- If a battery cell fails, its hot gas rises through a 60 mm pipe with a 54 mm bore. This part carries it on, out through the vessel's side.
- Datum: the centre of that pipe's upper end, which points straight up.
- Outlet: the inside of the 4 mm side plate, 642 mm to port, 210 mm forward and 230 mm up. The plate faces outboard, 5° forward and 4° up. A relief valve's neck, for a 60 mm pipe, takes the last 20 mm outside.
- An equipment tray lies 108 to 118 mm up. Its opening reaches 115 mm to each side of the datum and 80 mm forward.
- On the tray, an electronics case has its corner 145 mm to port and 47 mm forward of the datum, and stands up to 295 mm. A small sensor's corner lies 45 mm to port and 105 mm forward, up to 168 mm.
- Six are needed each year.

The gas must meet no narrowing and no joint that heat can loosen, so I carry on with the riser's own section: 6061 tube, 60 mm outside and 3 mm thick, welded to the riser and to the side plate. A hose would need clamps beside the electronics.

A straight line from riser to outlet would run into the solid part of the tray. The tube therefore rises through the tray's opening and turns 90° to run level between case and sensor. It passes the case's corner by about 15 mm. A second bend of 30° then brings it square to the side plate, so the hole is round and the valve sits true.

Both bends have a 120 mm radius, twice the tube's diameter, and need one tool. They stretch the tube's outer side by 30 / 120 = 25%, and in temper T6 it would crack at about 10%. So the tube is bought annealed (6061-O) and bent over a mandrel. It can stay soft: even 1 bar inside would load the wall with only 0.1 x 27 / 3 = 0.9 MPa, and it yields at about 55 MPa. The end stands 35 mm beyond the plate's inside. The valve's neck covers 20 of these and leaves 11 mm clear outside the plate for the weld.

CAD program (CadQuery, mm):

```python
"""Gas elbow: x to port, y aft, z up. The brief's datum, the centre of the riser's upper end, lies at (0, 1850, 640)."""

import math
import cadquery as cq

ALONG_X = (1, 0, 0)
HALF_BREADTH = 710
TIP = 975
SIDE = (((-150, -290, TIP), (610, 1100, TIP, 2200), (HALF_BREADTH, 2900, TIP, 6000), (HALF_BREADTH, 7500, TIP), (-150, 7500, TIP)), (0, 0.74, 1))
PIPE_WALL = 3
GAS_RISER, GAS_PIPE_BEND, GAS_OUTLET_AT, GAS_STUB = (1850, 60), 120, (1640, 870), 35  # the battery room's vent: y and diameter; it leaves to port
VENT_TOP = 640


def from_port(surface, y, z):
    """The point and outward normal where a line from port meets the surface's first rounded corner."""
    corners, along = surface
    section = cq.Plane((0, 0, 0), ALONG_X, along)
    spots = [section.toLocalCoords(cq.Vector(*corner[:3])) for corner in corners[:3]]
    before, corner, after = (cq.Vector(spot.x, spot.y, 0) for spot in spots)
    radius = corners[1][3]

    # centre of the rounding, on the corner's bisector
    back = (before - corner).normalized()
    bisector = (back + (after - corner).normalized()).normalized()
    centre = corner + bisector * (radius / math.sin(back.getAngle(bisector)))

    rise = section.toLocalCoords(cq.Vector(0, y, z)).y - centre.y
    reach = math.sqrt(radius**2 - rise**2)
    normal = section.toWorldCoords(cq.Vector(reach, rise, 0).normalized())
    return cq.Vector(centre.x + reach, y, z), normal


def gas_elbow_path():
    point, normal = from_port(SIDE, *GAS_OUTLET_AT)
    knee, end = (point + normal * out for out in (-400, GAS_STUB))
    corners = [
        cq.Vector(0, GAS_RISER[0], VENT_TOP),
        cq.Vector(0, GAS_RISER[0], knee.z),
        knee,
        end,
    ]
    return cq.Wire.makePolygon(corners).fillet(GAS_PIPE_BEND)


result = (
    cq.Workplane("XY", origin=(0, GAS_RISER[0], VENT_TOP))
    .circle(GAS_RISER[1] / 2)
    .circle(GAS_RISER[1] / 2 - PIPE_WALL)
    .sweep(gas_elbow_path())
)
```
